This shaft joins a plastic gear below to a propeller above, on a small quadcopter. Heights are from the top of the upper bush.

The shaft turns in two bronze bushes of 2 mm bore and 4 mm outside diameter; the lower one's underside is at -19.2. Below it come a loose shim, 0.2 thick with a 2.05 bore, and the gear. The gear's hub reaches from -19.7 to -24.1, has a 1.54 bore and is pushed on from below. That leaves 0.3 of end float.

The propeller's underside is at +3.5 and its top at +14.5. Its bore is 3.05 with a flat 1.125 from the axis. A 1.2 mm screw crosses it at +7, square to the flat. Pupils take the propeller off by hand.

Full throttle is 6,900 rpm and 7 mN·m, with 0.6 N of lift. At rest the rotor sits on the upper bush. Quantity: 20,000 a year.

Torque hardly loads this shaft: 7 N·mm at its 1.6 mm end is 9 MPa. Wear, the two stops and the cross screw set its shape.

At 20,000 a year I cold head it from 23MnB4 wire, which forms collar and flat without cutting. It is then knurled, cross-drilled, hardened, and ground on the journal.

- **Journal, 1.96 mm:** runs with 0.04 mm of play in the bushes. Its lower end is the shoulder that sets the gear's height, and so the end float.
- **Knurl, 1.6 mm diameter and 4.4 mm long:** grips the gear over its whole hub and passes through bushes and shim.
- **Collar, 3.6 mm:** rests on the upper bush and stays inside its 4 mm rim. Its top is the propeller's stop.
- **Top, 3 mm with a flat 0.4 mm deep:** the flat drives the propeller and lines up the screw holes. The 1.4 mm cross hole leaves 0.8 mm on each side.

The part in build123d (millimetres):

```python
"""Rotor shaft, upright on z; the top of the upper bush is at z = 42.5 (COLUMN_TOP)."""

from build123d import *

LEAD_IN = 0.3
GEAR_HUB_Z = 18.4
GEAR_HUB_TOP = 22.8
COLUMN_TOP = 42.5
BUSH_BORE = 2
SHAFT_D, COLLAR_D, JOURNAL_D, KNURL_D = 3, 3.6, BUSH_BORE - 0.04, 1.6  # the propeller stops on the collar
FLAT_X = SHAFT_D / 2 - 0.4  # a flat drives the propeller and turns its screw hole to the shaft's
PROP_TOP = 57
PROP_HUB_Z = 46
CROSS_Z = 49.5
CROSS_HOLE = 1.4


def turned(profile):
    """A solid of revolution about z, from (radius, z) corners."""
    with BuildPart() as part:
        with BuildSketch(Plane.XZ):
            Polygon(*profile, align=None)
        revolve(axis=Axis.Z)
    return part.part


def shaft_profile(stock=0):
    """Radius and z round the rotor shaft; stock is left on the journal for grinding."""
    knurl_r, journal_r, collar_r, pin_r = KNURL_D / 2, JOURNAL_D / 2 + stock, COLLAR_D / 2, SHAFT_D / 2
    return [(0, GEAR_HUB_Z), (knurl_r - 0.15, GEAR_HUB_Z), (knurl_r, GEAR_HUB_Z + LEAD_IN), (knurl_r, GEAR_HUB_TOP), (journal_r, GEAR_HUB_TOP),
            (journal_r, COLUMN_TOP), (collar_r, COLUMN_TOP), (collar_r, PROP_HUB_Z), (pin_r, PROP_HUB_Z), (pin_r, PROP_TOP - LEAD_IN), (pin_r - 0.15, PROP_TOP), (0, PROP_TOP)]


def flat_cutter():
    """What the flat takes off the shaft above its collar."""
    with BuildPart() as cutter:
        with Locations((FLAT_X, 0, PROP_HUB_Z)):
            Box(SHAFT_D, SHAFT_D, PROP_TOP - PROP_HUB_Z, align=(Align.MIN, Align.CENTER, Align.MIN))
    return cutter.part


with BuildPart() as shaft:
    add(turned(shaft_profile()))
    add(flat_cutter(), mode=Mode.SUBTRACT)
    with Locations((0, 0, CROSS_Z)):
        Cylinder(CROSS_HOLE / 2, 2 * SHAFT_D, rotation=(0, 90, 0), mode=Mode.SUBTRACT)

result = shaft.part
```
